Between two chain sprockets that turn as one at a robot's elbow, inner faces 77.5 mm apart, six M5 bolts on a 47.6 mm circle pass on about 6 N m. Left bare, such long bolts would lean under that torque, so a body is needed to fill the space and keep them straight, round a metal sleeve 38 mm in diameter that already centres the sprockets. The chains overhang the sprockets' inner faces by 2.2 mm from a radius of 45.6 mm outward; the place is dry and indoors, and two robots are built each year.

Six newton-metres over six bolts at a radius of 23.8 mm is only 42 N each, and the metal sleeve does the centring. A printed PETG body is therefore enough, and for two a year it needs no tooling.

The section is the same all along its 77.5 mm: a rounded hexagon drawn round the six bolts. It prints standing on end without supports, and the sprockets bear on its flat ends.

Its corners reach 42.8 mm from the axis, almost 3 mm inside the overhanging chains. Within that limit it is left thick, with 16 mm of plastic outside each bolt hole, so that it resists twisting.

The 38.5 mm bore clears the sleeve by 0.25 mm all round and so can't disturb the sprockets' centring. Bolt holes of 5.5 mm allow for the printer's accuracy.

CAD program (OpenSCAD, mm):

```openscad
// Spool.

$fn = 96;

CLEAR_5 = 5.5;
LEAD_IN = 0.4;
HUB_CIRCLE = 47.6;  // plate sprockets' 1.875 inch circle
LIGHT_T = 2.5;
HUB_FLANGE_T = 16;
ANCHOR_END = 122;
// each sprocket's face nearer the robot's middle
FORE_CHAIN_X = 58;
UPPER_CHAIN_X = ANCHOR_END + HUB_FLANGE_T;
SPOOL_L = UPPER_CHAIN_X - FORE_CHAIN_X - LIGHT_T;
SPOOL_LOBE = 19;
SPOOL_CORE_D = 38;
eps = 0.01;

module ring_of(radius, count, start = 0) {
    for (k = [0 : count - 1])
        rotate(start + 360 * k / count)
            translate([radius, 0])
                children();
}

// A bored seat from face to face, with a lead-in at both ends.
module seat(d, z0, z1) {
    r = d / 2;
    rotate_extrude()
        polygon([
            [0, z0 - eps],
            [r + LEAD_IN + eps, z0 - eps],
            [r, z0 + LEAD_IN],
            [r, z1 - LEAD_IN],
            [r + LEAD_IN + eps, z1 + eps],
            [0, z1 + eps]
        ]);
}

difference() {
    linear_extrude(SPOOL_L)
        hull()
            ring_of(HUB_CIRCLE / 2, 6)
                circle(SPOOL_LOBE);

    seat(SPOOL_CORE_D + 0.5, 0, SPOOL_L);

    ring_of(HUB_CIRCLE / 2, 6)
        translate([0, 0, -eps])
            cylinder(d = CLEAR_5, h = SPOOL_L + 2 * eps);
}
```
